Four fans blow cold air out of the front of a rack-mounted cooler, and this panel closes the case there and carries them. An engineer must be able to take any one fan out to the front with a screwdriver, while the others run.

The case is 437 wide inside and 440.1 high. Measured from its centre, the fans stand at x = ±105, z = ±105. Each has a 200 mm barrel that passes through the panel, a flange 206 square that rests on its front, and four M5 screws on a 170 square. A fan with its guard weighs 1.9 kg. The air is cool and may be damp. With two coolers in a row, 600 panels a year are needed.

Screws that are undone in service need lasting threads, with no loose nuts behind the panel. I use 2 mm steel and draw a collar at each of the 16 M5 holes. Thread length grows from 2 to 3.8 mm, nearly five turns instead of two and a half. The collars stand inwards, so the fan flanges lie flat. A turret punch makes holes and collars in one setting.

Four 202 holes clear the barrels by 1 mm all round. At 210 pitch only 8 mm of sheet remains between them, so the panel needs stiff edges: flanges 25 deep on all four sides, with relieved corners. They also give the case sides something to be welded to. Powder coating protects the steel from damp.

The part in CadQuery (millimetres):

```python
"""Fan panel. Each fan comes out of it to the front, with its guard.

Drawn lying flat, its front up at z = 0; y here is the case's z.
"""

import cadquery as cq

T = 2
SKIN = 1.5
M5 = 5
DRAWN_H = 1.8
U = 44.45
SHELF_Z = 2.2
CASE_W = 440
END_D = 25
CASE_IN = CASE_W - 2 * SKIN
COOLER = (10, 780)
FAN = 200
FAN_HOLES = 170
FAN_PITCH = 210


def square(pitch, x=0, y=0):
    return [(x + i * pitch / 2, y + j * pitch / 2) for i in (-1, 1) for j in (-1, 1)]


def channel(plane, width, height, length, t):
    """A channel whose flanges hang down from z = 0."""
    x = width / 2
    r = 2 * t  # outside of the bend
    return (
        cq.Workplane(plane)
        .moveTo(x, -height)
        .lineTo(x, -r)
        .tangentArcPoint((x - r, 0), relative=False)
        .lineTo(r - x, 0)
        .tangentArcPoint((-x, -r), relative=False)
        .lineTo(-x, -height)
        .lineTo(t - x, -height)
        .lineTo(t - x, -r)
        .tangentArcPoint((r - x, -t), relative=False)
        .lineTo(x - r, -t)
        .tangentArcPoint((x - t, -r), relative=False)
        .lineTo(x - t, -height)
        .close()
        .extrude(length / 2, both=True)
    )


def pan(width, depth, height, t):
    """A pan with four flanges down from z = 0 and relieved corners."""
    relief = 2 * t + 1
    return channel("XZ", width, height, depth - 2 * relief, t).union(
        channel("YZ", depth, height, width - 2 * relief, t)
    )


def holes(body, points, d):
    return body.copyWorkplane(cq.Workplane("XY")).pushPoints(points).hole(d)


def drawn_threads(body, points):
    """M5 holes, each through a collar that stands on the back of the sheet."""
    collars = (
        cq.Workplane("XY", origin=(0, 0, -T))
        .pushPoints(points)
        .circle((M5 + T) / 2)
        .extrude(-DRAWN_H)
    )
    return holes(body.union(collars), points, M5)


def body_h(case):
    return case[0] * U - 2 * SHELF_Z


def case_end(case, t=SKIN):
    return pan(CASE_IN, body_h(case), END_D, t)


FANS = square(FAN_PITCH)

panel = case_end(COOLER, T)
panel = holes(panel, FANS, FAN + 2)
panel = drawn_threads(panel, [p for x, y in FANS for p in square(FAN_HOLES, x, y)])

result = panel
```
